In a robot's wrist, a bevel gear is drawn up against a ball bearing by a screw in the shaft's end. This part fills the space between them and turns with the shaft.
- Shaft: 8 mm in diameter.
- On one side, the bearing's inner ring, 8 mm bore, with a shoulder about 11.8 mm across. The outer ring stands still.
- On the other side, a 12 mm shim that sets the gear's mesh.
- From bearing to shim: 5 mm.
- Around it, a fixed bore of 14 mm, which grease must also pass.
- Clamping force from the M3 end screw: about 2 kN.
- The gear must run true, so both end faces are square to the bore.
- Yearly need: 200.

The whole clamping force of the gear goes through this ring, so it has to be hard to squash and square. I turn it from C45 bar, bore and front face in one setting, and part it off a little long. A parted face is not square enough for a gear, so I grind it parallel to the front one within 0.005 mm, down to 5 mm long.

The bore is 8.2 mm: it slips over the shaft, and the end faces do the aligning. The outside is 11 mm. That stays on the bearing's inner ring, clear of anything that stands still, and leaves 1.5 mm all round inside the 14 mm bore for grease.

With 0.2 mm chamfers the faces run from 8.6 to 10.6 mm, or 30 mm². The screw's 2 kN makes 66 MPa, far below the steel's yield. The mesh is adjusted by the shim, so this length never has to be matched to a gear.

The part in FreeCAD (millimetres):

```python
"""Gear spacer. Z is the shaft's axis, from the point where it meets the other bevel gear's axis: the shim lies at z = 24, the bearing at z = 29."""

import FreeCAD as App
import Part
from FreeCAD import Vector

WAVE_FLANGE = 10
BEND_WAVE_Y = -61
BEARING_FLOOR = WAVE_FLANGE - BEND_WAVE_Y
GEAR_SHIM = (8.1, 12, 1)
COLLAR = BEARING_FLOOR - 2
MODULE = 1
PINION_TEETH = 18
RING_TEETH = 72
SIDE_SHAFT_Y = MODULE * (PINION_TEETH + RING_TEETH) / 2
SIDE_BEARINGS = (29, 55)
MITRE_BACK = COLLAR - GEAR_SHIM[2] - SIDE_SHAFT_Y

start = MITRE_BACK + GEAR_SHIM[2]
end = SIDE_BEARINGS[0]
outside = 11
inside = 8.2
chamfer = 0.2

base = Vector(0, 0, start)
piece = Part.makeCylinder(outside / 2, end - start, base)
piece = piece.cut(Part.makeCylinder(inside / 2, end - start, base))

# a chamfer on every edge that stands out
rims = [e for e in piece.Edges if isinstance(e.Curve, Part.Circle)]
result = piece.makeChamfer(chamfer, rims)
Part.show(result)
```
